This shaft turns 120° to work a three-position switch, by motor or by hand. Heights in mm from the front of the 1.9 mm chassis sheet:

- Bushes: 6 bore, -3 to 1, with a flange on the chassis; 10 bore, 62.9 to 69.9.
- A thrust washer behind the chassis ends at -3.4.
- It turns these through 10 mm holes with flats 8 apart, all aligned: stop arm 1 to 7.35, snap cam 13.35 to 19.7, gear sector 77 to 83.35, lock disc 105.45 to 111.8, pointer (hole 0.1 larger) 117.8 to 120.8. Loose spacers fill the gaps within each group.
- Sliders with 10.25 slots ride on it at 23 to 28 and 71 to 76.
- A handle head, 120.8 to 132.8, has 34° of play on the flats. It must turn freely and stay on.
- Hand torque of 18 N m can reach any cam.
- The shaft enters from the front, through rear cams already in place.
- 1,500 a year.

Hand torque decides the material. Pressure on a flat rises toward its edge. In the stop arm, where the shaft's lead-in leaves 5.35 mm of grip, it reaches 18,000 / (2/3 x 3² x 5.35) = 560 MPa. I therefore turn the shaft from quenched and tempered 42CrMo4 and mill the flats. Twisting is milder: the 7.95 mm core alone sees 18,000 / 98.7 = 182 MPa.

The body is 9.95 mm with flats 7.95 mm apart, 0.05 mm under the steel parts' holes. The flats run from 1 to 20 and from 77 to the front end. Between them the shaft stays round for the front bush and the sliders, and the step at 77 seats the gear sector.

The 5.95 mm rear journal carries no torque. Its shoulder rests on the bush flange, and a groove behind the washer takes a clip. A 1 mm chamfer finds the rear cams' holes.

The front end has an M4 thread and stands 0.8 mm beyond the head, so the retaining screw can't clamp the head.

The model, in FreeCAD:

```python
"""Shaft, its front end up. z = 0 lies 17 mm behind the front of the chassis sheet."""

import FreeCAD as App
import Part
from FreeCAD import Vector

HEAVY = 6.35
CHASSIS_Z = 17
BOX_TOP = 134
SHAFT_D, SHAFT_FLATS, JOURNAL_D, SHAFT_PLAY, SHAFT_LEAD = 10, 8, 6, 0.05, 1
SPACER = 6
CAM_Z = CHASSIS_Z + 1
SECTOR_Z = 94
POINTER_Z = BOX_TOP + 0.8
SNAP_Z = CAM_Z + HEAVY + SPACER
FLATS_END = SNAP_Z + HEAVY + 0.3
POINTER_GAUGE = 3
HEAD_HEIGHT = 12
HEAD_Z = POINTER_Z + POINTER_GAUGE
SHAFT_ENDS = (CHASSIS_Z - 6.2, HEAD_Z + HEAD_HEIGHT + 0.8)
GROOVE_D, GROOVE_WIDTH, GROOVE_Z = 5, 0.8, CHASSIS_Z - 4.3  # DIN 6799

rear, front = SHAFT_ENDS
shaft_r = (SHAFT_D - SHAFT_PLAY) / 2
journal_r = (JOURNAL_D - SHAFT_PLAY) / 2

# Half section: radius, height
section = [
    (0, rear),
    (journal_r - 0.5, rear),
    (journal_r, rear + 0.5),
    (journal_r, GROOVE_Z),
    (GROOVE_D / 2, GROOVE_Z),
    (GROOVE_D / 2, GROOVE_Z + GROOVE_WIDTH),
    (journal_r, GROOVE_Z + GROOVE_WIDTH),
    (journal_r, CAM_Z),
    (shaft_r - SHAFT_LEAD, CAM_Z),
    (shaft_r, CAM_Z + SHAFT_LEAD),  # finds the holes of the cams
    (shaft_r, front - 0.5),
    (shaft_r - 0.5, front),
    (4 / 2, front),
    (4 / 2, front - 9),
    (3.3 / 2, front - 9),
    (3.3 / 2, front - 12),
    (0, front - 12),
]
points = [Vector(r, 0, z) for r, z in section]
profile = Part.Face(Part.makePolygon(points + points[:1]))
shaft = profile.revolve(Vector(0, 0, 0), Vector(0, 0, 1), 360)

flat = (SHAFT_FLATS - SHAFT_PLAY) / 2
for x in (-SHAFT_D, flat):
    for z0, z1 in ((CAM_Z, FLATS_END), (SECTOR_Z, front)):
        shaft = shaft.cut(
            Part.makeBox(SHAFT_D - flat, SHAFT_D, z1 - z0, Vector(x, -SHAFT_D / 2, z0))
        )

result = shaft
Part.show(result)
```
